This ring is the second stage's chamber in a vane vacuum pump, between flat plates 12 mm apart. Positions in mm, right/up from the shaft, seen from the front.

- Steel rotor: 38.92 across, 11.94 wide, clockwise. Its two vanes need a round wall 44 across, centred at 2.5/0. The gap at the left is set to 0.04 with a foil at assembly.
- From the rear plate: gas through a 9 mm hole at -16/24; ballast air through a 3 mm hole at 0/-26.5, to enter once the intake is cut off.
- Outlet at the left: a spring flap 9 wide lies 30.5 from the shaft, with its M4 screw at height 12 and its head at height -10.
- Passing through: M5 bolts at -26.5/-19.5, 16/-24, 28/9, -3/36; 5 mm dowels at -13/-22.5, 28/-10.5; oil at 5 bar, 4 across, at 19.5/21.
- Room: 32.8 to the left, 43 to the right.
- Warm oil; 4,000 a year.

The 0.04 mm gap decides how this ring is held. If the dowels located it, errors of bore and dowel holes would add up in the gap. I give the dowels 5.5 mm holes, so the ring can move 0.25 mm each way against the foil before the bolts clamp it.

Grey iron grows about as much as the steel rotor and makes a good oiled track for the vanes. The ring is sand cast, then bored, ground on both faces and honed. The wall between the bore and the bolt hole at 28/9 is 2.3 mm.

Gas enters through a pocket 10 mm wide and 7 mm deep in the rear face. Ballast air takes a 2 mm groove to the bottom of the bore. When a vane uncovers that groove, the opposite vane has already passed the end of the intake.

At the left a flat is milled for the flap. The 5 mm outlet leaves a 2 mm sealing land under the flap's 9 mm head.

CAD program (OpenSCAD, mm):

```openscad
// Second stator.

$fn = 96;
eps = 0.01;

POINT = tan(31);  // depth of a 118 degree drill point for each mm of radius
BORE = 44;
OFFSET = 2.5;
STAGE_2 = 12;
BOLTS = [[-26.5, -19.5], [16, -24], [28, 9], [-3, 36]];
DOWELS = [[-13, -22.5], [28, -10.5]];
INTAKE = [-16, 24];
AIR_WAY = [0, -26.5];
GALLERY = [19.5, 21];  // pressure oil, to the second rotor's bearing and the safety valve
UNIT_CORNERS = [BOLTS[0], AIR_WAY, BOLTS[1], DOWELS[1], BOLTS[2], GALLERY, BOLTS[3], [-17, 30], [BOLTS[0][0], 16]];
UNIT_WALL = 5.5;
INTAKE_WAY = [INTAKE, [-14, 17], [-7.5, 21]];
INTAKE_W = 10;
BALLAST_WAY = [AIR_WAY, [0, 1 - BORE / 2]];
BALLAST_W = 2;
INTAKE_DEPTH = 7;
BOLT_D = 5.5;
OIL_D = 4;
DOWEL_D = 5.5;  // clear of the dowels: a stator is shifted to its sealing gap, then the bolts clamp it

// the flap's head, at height -10, stays under oil: the lowest level is 10 above the shaft
SEAT = 30.5;
SEAT_FROM = -15.5;
FLAP_BACK = 6;
FLAP_SCREW = 12;
FLAP_L = 22;
TAP_D = 4;
TAP_PITCH = 0.7;
TAP_DEPTH = 8;
FLAP_HOLE_D = 5;
FLAP_HOLE_DEPTH = 16;

module holes(places, d) {
    for (p = places) translate(p) circle(d = d);
}

// A drilled hole with its point, down from z = 0.
module drill(d, depth) {
    rotate_extrude()
        polygon([[0, -depth - d / 2 * POINT], [d / 2, -depth], [d / 2, eps], [0, eps]]);
}

// A tapped hole, down from z = 0.
module tap(d, pitch, depth) {
    drill(d - pitch, depth + 3 * pitch);
    translate([0, 0, -depth]) cylinder(d = d, h = depth + eps);
}

// A round-ended channel, sunk into the face at z = 0.
module channel(way, width, depth) {
    translate([0, 0, -eps])
        linear_extrude(depth + eps)
            for (i = [0 : len(way) - 2])
                hull() {
                    translate(way[i]) circle(d = width);
                    translate(way[i + 1]) circle(d = width);
                }
}

module unit_outline() {
    offset(r = UNIT_WALL) polygon(UNIT_CORNERS);
}

module seat_face(width) {
    translate([-SEAT, FLAP_SCREW, width - FLAP_BACK]) rotate([0, -90, 0]) children();
}

module stator(width) {
    difference() {
        linear_extrude(width)
            difference() {
                unit_outline();
                holes(BOLTS, BOLT_D);
                holes([GALLERY], OIL_D);
                holes(DOWELS, DOWEL_D);
                translate([OFFSET, 0]) circle(d = BORE, $fn = 192);
                translate([-SEAT - 5, SEAT_FROM]) square([5, BORE]);
            }
        channel(INTAKE_WAY, INTAKE_W, INTAKE_DEPTH);
        seat_face(width) {
            tap(TAP_D, TAP_PITCH, TAP_DEPTH);
            translate([0, -FLAP_L, 0]) drill(FLAP_HOLE_D, FLAP_HOLE_DEPTH);
        }
    }
}

difference() {
    stator(STAGE_2);
    channel(BALLAST_WAY, BALLAST_W, BALLAST_W);
}
```
